The robot's track is a steel trough 800 mm wide with a flat underside. It lies across five of these feet, 1350 mm apart, so we need 200 a year.

Each foot brings its load to the concrete through two bought hollow levelling bolts, M24 x 1.5 with a 32 mm hexagon; an M16 floor anchor passes through each. A fitter must reach them from above, outside the trough. The floor is up to 10 mm out of level, and the gap under the foot is packed with grout after levelling.

Measured from the trough's centre line, the passing carriage presses 22 kN down at 275 mm on one side and pulls 6 kN up at 275 mm on the other. The foot must bear this before it is packed. Stay within 550 mm of the centre line, to keep the walkway free.

Until the grout is in, this foot is a beam between two bolts, so I keep them close to the trough. At 450 mm from the centre line they stand 50 mm outside it, which leaves room for a spanner on the 32 mm hexagon.

The nearer bolt then carries (22 x 725 − 6 x 175) / 900 = 16.6 kN, and the bending moment under the load is 16.6 kN x 175 mm = 2.9 kN m. A plate 150 mm wide and 25 mm thick sees about 186 MPa, which S235 bears. The same 25 mm gives the M24 thread just over one diameter.

The piece is a plain rectangle, 990 x 150 mm with 10 mm corners, laser-cut and welded under the trough. The two threads are drilled and tapped, and masked when the track is painted.

The part in CadQuery (millimetres):

```python
"""Sleeper."""

import cadquery as cq

FOOT_T = 25
ANCHOR_Y = 450
ANCHOR_D = 24
SLEEPER_W = 150

result = (
    cq.Workplane("XY")
    .box(SLEEPER_W, 2 * ANCHOR_Y + 90, FOOT_T, centered=(True, True, False))
    .edges("|Z")
    .fillet(10)
    .faces(">Z")
    .workplane(origin=(0, 0, FOOT_T))
    .pushPoints([(0, -ANCHOR_Y), (0, ANCHOR_Y)])
    .hole(ANCHOR_D)
)
```
